Design the pinion through which a servo turns a truck's steered drive unit. Heights are from the driven gear's lower face.

- Driven gear: 95 teeth, module 2.5, 20° pressure angle, 22 wide, 142.5 between centres. Ratio 5:1.
- Servo shaft: 16 diameter, from −0.5 up to a shoulder at 37. It has a 5 × 5 × 25 parallel key centred at 18, standing 2 out of the shaft.
- An M5 screw and a 22 mm washer clamp the pinion against the shoulder from below.
- A plate lies above the gear, with its underside at 28. The shaft comes down through a 50 mm hole in it.
- Peak torque at the driven gear is 200 N·m, in both directions, with frequent reversals.
- Indoors; 200 a year.

Ratio and centre distance fix 19 teeth. Their tips measure 52.5 mm across, too wide for the plate's 50 mm hole. The toothed part therefore ends at 23, and a 32 mm hub carries on up to the shoulder.

The teeth are 24 wide, 1 mm more than the gear at each side, so small height errors cost no contact. Peak torque here is 200 / 5 = 40 N·m, or 1.7 kN at the teeth. That bends them at roughly 100 MPa.

The key sees 40 N·m / 8 mm = 5 kN. Over 20 mm of straight flank and 2 mm of height that is 125 MPa, so the 38 mm length, which takes the whole key, is useful as well as necessary.

I choose 42CrMo4, turned, hobbed, broached for the key and hardened against wear from the reversals. The bore is ground after hardening. Each tooth is thinned by 0.12 mm for backlash.

The part in CadQuery (millimetres):

```python
"""Steering pinion. z = 0 is its lower end, 1 below the driven gear's lower face."""

import math
import cadquery as cq

GEAR_W = 22
MODULE = 2.5
PINION_TEETH = 19
BACKLASH = 0.12
PINION_L = 38
PINION_BORE = 16
PINION_KEY = (5, 2.3)
HUB_D = 32
BORE_CHAMFER = 0.5


def polar(r, angle):
    return (r * math.cos(math.radians(angle)), r * math.sin(math.radians(angle)))


def involute(teeth):
    """A spur gear's outline, with a tooth on +x."""
    pitch = MODULE * teeth / 2
    base, root, tip = pitch * math.cos(math.radians(20)), pitch - 1.25 * MODULE, pitch + MODULE
    roll = lambda r: math.tan(math.acos(base / r)) - math.acos(base / r)
    half = lambda r: math.degrees((math.pi * MODULE / 2 - BACKLASH) / 2 / pitch + roll(pitch) - roll(max(r, base)))
    mid = (base + tip) / 2
    step = 360 / teeth
    outline = cq.Workplane("XY").moveTo(*polar(root, -half(root)))
    for k in range(teeth):
        a = step * k
        outline = (
            outline.lineTo(*polar(base, a - half(base)))
            .threePointArc(polar(mid, a - half(mid)), polar(tip, a - half(tip)))
            .threePointArc(polar(tip, a), polar(tip, a + half(tip)))
            .threePointArc(polar(mid, a + half(mid)), polar(base, a + half(base)))
            .lineTo(*polar(root, a + half(root)))
            .threePointArc(polar(root, a + step / 2), polar(root, a + step - half(root)))
        )
    return outline.close()


b, c = PINION_BORE / 2, BORE_CHAMFER
bore = (
    cq.Workplane("XZ")
    .polyline([(0, 0), (b + c, 0), (b, c), (b, PINION_L - c), (b + c, PINION_L), (0, PINION_L)])
    .close()
    .revolve(360, (0, 0), (0, 1))
)
# DIN 6885 keyway
keyway = cq.Workplane("XY").box(b + PINION_KEY[1], PINION_KEY[0], PINION_L, centered=(False, True, False))

pinion = (
    involute(PINION_TEETH)
    .extrude(GEAR_W + 2)
    .union(cq.Workplane("XY").circle(HUB_D / 2).extrude(PINION_L))
    .cut(bore)
    .cut(keyway)
)

result = pinion
```
